On each side of a walking toy, a slotted leg slides and rocks on a fixed pin that stands out from the side plate; 40,000 of these pins are needed a year. From the plate's outer face, the leg lies between 18.5 and 21.5 mm out, its slot is 2.6 mm wide, and a foam strip passes at 22.5 mm; the plate is 2.5 mm thick, with a 3.2 mm hole that can be reached from inside before the case is closed. A forced leg pushes sideways with up to 42 N, and children can touch the part, so its metal must be lead-free.

The load acts 20 mm from the plate, but only the end has to fit the slot. So the post has two diameters: a 7 mm body that stands firmly on the plate, and a 2.2 mm pin that runs in the slot with 0.4 mm of play.

The body is 18.3 mm long and stops 0.2 mm short of the leg. The force then acts 1.7 mm beyond the shoulder: 42 × 1.7 = 71 N mm, or 68 MPa in the pin, well within mild steel. The pin ends at 22.4 mm, past the leg and just short of the foam.

It is turned from lead-free bar and nickel plated. An M3 thread, 8 mm deep in the foot, takes a screw from inside the plate, so no head stands in the leg's way.

The part in CadQuery (millimetres):

```python
"""Guide post."""

import cadquery as cq

EDGE_BREAK = 0.3
TAP_RUNOUT = 1.2
END_PLAY = 0.2
PLATE_Y, PLATE_T = 14, 2.5
PLATE_OUT = PLATE_Y + PLATE_T
MIDDLE_LEG_Y = 35
POST_D, POST_PIN_D, POST_TIP_Y = 7, 2.2, 38.9
POST_TAP = 8


def turned(profile):
    """A solid of revolution from (radius, z) corners."""
    return cq.Workplane("XZ").polyline(profile).close().revolve(360, (0, 0), (0, 1))


def tapped_hole(d, drill, depth):
    """A blind metric thread from z = 0 up, with the drill's run-out and point."""
    return turned([(0, 0), (d / 2, 0), (d / 2, depth), (drill / 2, depth), (drill / 2, depth + TAP_RUNOUT), (0, depth + TAP_RUNOUT + 0.3 * drill)])


POST_L, POST_TIP = MIDDLE_LEG_Y - PLATE_OUT - END_PLAY, POST_TIP_Y - PLATE_OUT

guide = (
    cq.Workplane("XY")
    .circle(POST_D / 2)
    .extrude(POST_L)
    .edges("%CIRCLE")
    .chamfer(EDGE_BREAK)
    .faces(">Z")
    .workplane(origin=(0, 0, POST_L))
    .circle(POST_PIN_D / 2)
    .extrude(POST_TIP - POST_L)
    .faces(">Z")
    .edges()
    .chamfer(EDGE_BREAK)
    .cut(tapped_hole(3, 2.5, POST_TAP))
)

result = guide
```
